This shaft links a window crank to a spring brake and a pinion. Datum: its axis and the plate's front face, + toward the crank.

- Crank hub: 10 mm bore, 3 mm cross pin at +27; the shaft ends at +41.
- Bearing: 15.3 mm bore, +16 to +20.5. Behind it the housing widens to 20.5 mm at +14.5.
- Rear bearing: 5.2 mm hole, -8.1 to -9.6. The pinion turns on the shaft in front of it. An arm passes at -11.6.
- The pinion's fork reaches from -2 to +13.6 and has two opposite slots. Their sides are parallel to radials at ±13.5° and 2.6 mm outside them. From +0.8 up, one slot is wider, to clear the brake spring's ends: there its sides are parallel to radials at ±31° and 3 mm outside them.
- Brake spring: 16.5 mm inside. Its inturned ends, 2 mm thick, reach in to 6 mm radius; their middles lie 2 mm outside the radials at ±26° about one slot's middle.

Turning either way, the shaft must first move a spring end, after about 10°, then drive the fork at 13.5°. It must not pull out. Torque: 9 N m. 20,000 a year.

Two contacts in sequence call for a flat tongue: 5.2 mm thick and 14.8 mm across, it has two wings. One lies between the spring's ends and meets either after 10°. At 13.5° both bear flat on the fork, so the drive is balanced. The wing between the spring's ends does so only below +0.8, where its slot is narrow, so the tongue reaches down to -1.5.

The tongue's tips clear the coil by 0.85 mm. An 18.5 mm collar ahead of it cannot pass the front bearing and keeps the shaft in. The 15 mm journal runs in that bearing. At the rear a 5 mm pilot carries the pinion and ends flush with its bearing, 2 mm from the arm.

The tongue is the weakest section in torsion: about 9,000 / (0.26 × 14.8 × 5.2²) = 86 MPa. The 10 mm crank seat sees 46 MPa before the cross hole is counted.

The steps fall in size toward both ends, so the shaft can be cold-formed in 23MnB4 and only the 3 mm hole is drilled. It is hardened to 33 HRC, as the wings strike hard spring ends, and zinc-plated.

The model, in OpenSCAD:

```openscad
// Spindle.

$fn = 96;
eps = 0.01;

SHEET = 1.52;
SLIP = 0.2;
ROOM = 0.3;
PINION_W = 4.7;
SEAT_DEEP = 1.5;
SPINDLE_D = 15;
SHOULDER_Z = [14.5, 16];
NECK_Z = 20.5;

// the crank's seat, with the hole for its 3 mm pin (ISO 8752)
SEAT_D = 10;
SPINDLE_Z = 41;
CROSS_D = 3;
CROSS_Z = 27;
CENTRE_D = 1.5;

COLLAR_D = 18.5;
COLLAR_Z = 13.7;
WING_W = 5.2;
WING_R = 7.4;
PILOT_D = 5;
FLOOR_Z = -2;
ROOT_R = 0.5;
SEAT_Z = -SEAT_DEEP;
PINION_FACE = SEAT_Z - SHEET - SLIP;
WING_Z = FLOOR_Z + ROOT_R;
COVER_Z = PINION_FACE - PINION_W - SLIP;
PILOT_Z = COVER_Z - SHEET;  // flush with the cover: the main arm passes 2 behind it

SEAT_SIDE = [
    [0, SPINDLE_Z - CENTRE_D / 4],
    [CENTRE_D / 2, SPINDLE_Z],
    [SEAT_D / 2 - 0.5, SPINDLE_Z],
    [SEAT_D / 2, SPINDLE_Z - 0.5],
    [SEAT_D / 2, NECK_Z + 3],
    [SPINDLE_D / 2, NECK_Z + 0.5]
];
COLLAR_SIDE = [
    [SPINDLE_D / 2, SHOULDER_Z[1] - ROOM],
    [COLLAR_D / 2, SHOULDER_Z[0] + ROOM],
    [COLLAR_D / 2, COLLAR_Z]
];
PILOT_SIDE = [
    [PILOT_D / 2, COLLAR_Z],
    [PILOT_D / 2, PILOT_Z + 0.3],
    [PILOT_D / 2 - 0.3, PILOT_Z],
    [0, PILOT_Z]
];

// The driver, a flat tongue. One of its two wings lies between the ends of the wrap spring.
module wings() {
    translate([0, 0, WING_Z])
        linear_extrude(COLLAR_Z - WING_Z + eps)
            offset(r = 0.4) offset(delta = -0.4)
                intersection() {
                    circle(r = WING_R);
                    square([3 * WING_R, WING_W], center = true);
                }
}

module cross_hole() {
    translate([0, 0, CROSS_Z])
        rotate([90, 0, 0])
            cylinder(d = CROSS_D, h = 2 * SPINDLE_D, center = true);
}

module spindle() {
    difference() {
        union() {
            rotate_extrude()
                polygon(concat(SEAT_SIDE, COLLAR_SIDE, PILOT_SIDE));
            wings();
        }
        cross_hole();
    }
}

spindle();
```
